Two of these blades make a 1,524 mm propeller for a spraying drone, turning counter-clockwise seen from above. Datum: the folding pivot at mid-thickness of the root, x towards the tip; mm.

- Pivot 52 from the shaft; a 10 bolt runs in a bronze bush, 16 outside and 16 long, pressed into the blade.
- The hub leaves 17 between two washers of 44 diameter. Its centre block begins 24 behind the pivot.
- The blade swings 90° either way for storage.
- Full thrust: 270 N a blade at 2,530 rpm.
- Mass: at most 0.4 kg.
- A separate cover, 2.5 thick, is welded flush into the underside, from x -20 to 520.
- Sun, moisture, spray chemicals.
- 40,000 a year.

Centrifugal force rules the root. At about 0.34 kg, centred 0.33 m from the shaft, the blade pulls 0.34 x 0.33 x 265² = 8 kN. The bush bears on some 16 x 14 mm of nylon, or 36 MPa. The root therefore keeps its full 17 mm thickness, with a solid boss 24 mm across and ribs running out from it; from there the blade is hollow to about x 515, and its thin tip is solid.

The chord grows to 110 mm at x 170 and tapers to 28 mm at the tip. Pitch falls from 19° to 6°. Outboard sections are about a tenth of their chord thick, and once closed they form a stiff box.

I mould it in PA6-GF30, cored from below. Walls are 2.5 mm, and a 2.2 mm spar runs along the middle. A 3 mm ledge and the spar give the cover its weld faces. Both edges end in a small land where the mould parts. The bush hole is reamed. Root fatigue and flutter in moist nylon must be tested.

CAD program (FreeCAD, mm):

```python
"""Blade CCW."""

import math

import FreeCAD as App
import Part
from FreeCAD import Vector

Z = Vector(0, 0, 1)
SIDES = (1, -1)
PIN_PRESS = 0.03
PROP_D = 1524
PIVOT_R = 52
ROOT_R = 22
ROOT_T = 17
ROOT_BLEND = 64
ROOT_BUSH = (16, 16)
BLADE_ROWS = [(20, 19, 38, 16, 0, 0), (36, 19, 41, 16, 0, 0), (58, 22, 52, 15, 4, 0), (88, 27, 73, 14, 13, 2), (125, 35, 102, 13, 19, 6), (170, 38, 110, 12, 17, 10),
              (240, 37, 104, 11, 14, 16), (340, 33, 91, 9.5, 11, 25), (460, 27, 75, 7.5, 9, 37), (580, 20, 59, 5.5, 7, 49), (660, 13, 47, 4, 6, 57), (PROP_D / 2 - PIVOT_R, 0, 28, 2.5, 6, 62)]
BLADE_LAND = 0.8
BLADE_CAMBER = 0.035
BLADE_WALL = 2.5
SKIN_LEDGE = 3
SPAR_T = 2.2
BUSH_BOSS_D = 24
SKIN_FRONT = [(-20, 20, 18), (26, 20, 10), (44, 16.5, 20), (90, 24, 100), (140, 34, 150), (290, 32, 500), (520, 20, 10)]
SKIN_BACK = [(-20, -20, 18), (43, -20, 20), (140, -42, 100), (340, -26, 500), (520, -9, 10)]
SKIN_PLAN, SPAR_ANGLE = SKIN_BACK + SKIN_FRONT[::-1], 0.6


def outline(points, inset=0):
    """A polygon with rounded corners; a point's third number is its own radius. inset moves every side inward."""
    spots, radii = [Vector(p[0], p[1], 0) for p in points], [p[2] if len(p) > 2 else 0 for p in points]
    if sum(a.cross(b).z for a, b in zip(spots, spots[1:] + spots[:1])) < 0:
        spots, radii = spots[::-1], radii[::-1]
    bends = []
    for before, at, after, radius in zip(spots[-1:] + spots, spots, spots[1:] + spots[:1], radii):
        a, b = (at - before).normalize(), (after - at).normalize()
        turn = math.atan2(a.cross(b).z, a.dot(b))
        inward, way = Z.cross(a + b).normalize(), math.copysign(1, turn)
        at = at + inward * (inset / math.cos(turn / 2))
        radius = max(radius - inset * way, 0) if radius else 0
        reach = radius * abs(math.tan(turn / 2))
        bends.append((at - a * reach, at + inward * (way * radius * (1 / math.cos(turn / 2) - 1)), at + b * reach) if radius else (at,))
    edges = []
    for bend, following in zip(bends, bends[1:] + bends[:1]):
        if len(bend) > 1:
            edges.append(Part.Arc(*bend).toShape())
        if (following[0] - bend[-1]).Length > 1e-6:
            edges.append(Part.LineSegment(bend[-1], following[0]).toShape())
    return Part.Wire(edges)


def prism(points, z, height, draft, inset=0):
    """The outline raised from level z; it narrows by the draft."""
    bottom = outline(points, inset)
    top = outline(points, inset + height * math.tan(math.radians(draft)))
    bottom.translate(Vector(0, 0, z))
    top.translate(Vector(0, 0, z + height))
    return Part.makeLoft([bottom, top], True, True)


def rib(length, angle, z, height, draft):
    """A wall across the origin, SPAR_T thick at level z; it thickens upward by the draft."""
    low = SPAR_T / 2
    high = low + height * math.tan(math.radians(draft))
    x = -length / 2
    section = Part.makePolygon([Vector(x, -low, z), Vector(x, low, z), Vector(x, high, z + height), Vector(x, -high, z + height), Vector(x, -low, z)])
    return Part.Face(section).extrude(Vector(length, 0, 0)).rotated(Vector(0, 0, 0), Z, angle)


def spline(points, parameters):
    curve = Part.BSplineCurve()
    curve.interpolate(Points=points, Parameters=parameters)
    return curve.toShape()


def aerofoil(x, lead, chord, thick, pitch, rise):
    """A cambered section, thickest at a quarter of its chord, with a small land at each edge, where the mould parts; the neck is fuller and blunter."""
    slope, camber = math.tan(math.radians(pitch)), BLADE_CAMBER * chord * min(pitch / 10, 1)
    steps, tail = [0, 0.03, 0.11, 0.25, 0.5, 0.75, 1], 1 + min(x / BLADE_ROWS[4][0], 1) / 2
    crest = 1 / (1 + 2 * tail)
    land, skins = max(BLADE_LAND, thick / 2 - x / 14), []
    for s in SIDES:
        half = [land / 2 + (thick - land) / 2 * math.sqrt(t / crest) * ((1 - t) / (1 - crest)) ** tail for t in steps]
        skins.append([Vector(x, lead - t * chord, rise + (lead - t * chord) * slope + 4 * camber * t * (1 - t) + s * h) for t, h in zip(steps, half)])
    upper, lower = skins
    spread = [t ** 0.8 for t in steps]
    return Part.Wire([spline(upper, spread), Part.LineSegment(upper[-1], lower[-1]).toShape(), spline(lower, spread), Part.LineSegment(lower[0], upper[0]).toShape()])


def blade_wing():
    return Part.makeLoft([aerofoil(*row) for row in BLADE_ROWS], True, False, False, 8)


def blade_form():
    """The root's flat faces run out into the neck."""
    plan = [(-ROOT_R, -ROOT_R, 20), (ROOT_BLEND, -ROOT_R), (ROOT_BLEND, 15), (28, ROOT_R, 20), (-ROOT_R, ROOT_R, 20)]
    wedge = [(-ROOT_R - 1, -ROOT_T / 2), (ROOT_R + 5, -ROOT_T / 2, 40), (ROOT_BLEND + 1, -1.5), (ROOT_BLEND + 1, 1.5), (ROOT_R + 5, ROOT_T / 2, 40), (-ROOT_R - 1, ROOT_T / 2)]
    upper = prism(plan, 0, ROOT_T / 2 + 1, 3)
    root = upper.fuse(upper.mirror(Vector(0, 0, 0), Z)).removeSplitter()
    side = Part.Face(outline(wedge))
    side.rotate(Vector(0, 0, 0), Vector(1, 0, 0), 90)
    side.translate(Vector(0, ROOT_R + 1, 0))
    root = root.common(side.extrude(Vector(0, -2 * (ROOT_R + 1), 0)))
    return root.fuse(blade_wing()).removeSplitter()


def skin_room(form):
    """What lies under the ledge."""
    plan = Part.Face(outline(SKIN_PLAN))
    plan.translate(Vector(0, 0, -30))
    room = plan.extrude(Vector(0, 0, 100)).cut(form.translated(Vector(0, 0, BLADE_WALL)))
    return min(room.Solids, key=lambda s: s.CenterOfMass.z)


def blade_cores(form):
    """The bays between the spar, the ribs and the bush boss."""
    z, height, draft = -14, 66, 0.7
    boss_r = BUSH_BOSS_D / 2
    walls = [Part.makeCone(boss_r, boss_r + height * math.tan(math.radians(draft)), height, Vector(0, 0, z)),
             rib(PROP_D, SPAR_ANGLE, z, height, draft)]
    for angle in (60, 120):
        walls.append(rib(3 * ROOT_R, angle, z, height, draft))
    bays = prism(SKIN_PLAN, z, height, draft, SKIN_LEDGE)
    for wall in walls:
        bays = bays.cut(wall)
    return bays.common(form.translated(Vector(0, 0, -BLADE_WALL)))


def make_blade_ccw():
    form = blade_form()
    piece = form.cut(skin_room(form)).cut(blade_cores(form))
    bore = Part.makeCylinder((ROOT_BUSH[0] - PIN_PRESS) / 2, ROOT_T + 2, Vector(0, 0, -ROOT_T / 2 - 1))
    return piece.cut(bore)


result = make_blade_ccw()
Part.show(result)
```
